- Fixes an open side holder to the outside of a robot's hull wall.
- Datum: the holder's lower back edge, at its middle; z up.
- The holder's side band, 1.5 mm aluminium 5052, is joined to this piece for good. Its sides are 165 mm apart inside, and it reaches up to z = 105.5, where a rim closes it.
- Hull wall: 2 mm aluminium with four 4.5 mm holes at x = ±55, z = 17 and 82. Screws come from inside the hull, since the holder leaves no room for a tool.
- Load: a 10 kg container, its middle 125 mm out from the wall. Allow three times its weight on kerbs.
- Outdoors. Water mustn't get into the hull.
- 100 a year.

Three times 10 kg at 125 mm makes 37 N m. Over the 65 mm between the rows of screws, that pulls with about 280 N on each upper one. M4 carries this easily, but 2 mm of aluminium is too thin to tap for it. So the plate takes four pressed-in M4 nuts, in 5.4 mm holes at the wall's pattern. The screws then come from inside, as asked, with sealing washers under their heads.

The piece is a flat rectangle, laser-cut from 5052 so that it welds to the band. I make it 2 mm thick, against the band's 1.5 mm, because the nuts pull on it.

At 164.8 mm wide it slips between the band's sides with 0.1 mm to spare on each, and locates them for welding. It runs the full 105.5 mm up to the rim, so the load is spread over the whole height of the seams.

The model, in FreeCAD:

```python
"""Holder back, drawn lying flat: y is up, and z points away from the hull wall, which z = 0 lies on."""

import FreeCAD as App
import Part
from FreeCAD import Vector

CLINCH = {3: (4.2, 6.3, 1.5), 4: (5.4, 7.9, 2), 5: (6.4, 8.7, 2), 6: (8.7, 11, 4)}  # hole, body, height
WALL_T = 2
SKIN_T = 1.5
HOLDER_X = 445
HOLDER_D = 168
HOLDER_Z = (598, 705)
HOLDER_SCREWS = [(HOLDER_X + x, z) for x in (-55, 55) for z in (615, 680)]


def plain(d, depth):
    """Cutters go down from z = 0."""
    return Part.makeCylinder(d / 2, depth, Vector(0, 0, -depth))


HOLDER_H = HOLDER_Z[1] - HOLDER_Z[0] - SKIN_T
HOLDER_NUTS = [(x - HOLDER_X, z - HOLDER_Z[0]) for x, z in HOLDER_SCREWS]

width = HOLDER_D - 2 * SKIN_T - 0.2
back = Part.makeBox(width, HOLDER_H, WALL_T, Vector(-width / 2, 0, 0))
hole = plain(CLINCH[4][0], WALL_T)
back = back.cut([hole.translated(Vector(x, y, WALL_T)) for x, y in HOLDER_NUTS])

result = back
Part.show(result)
```
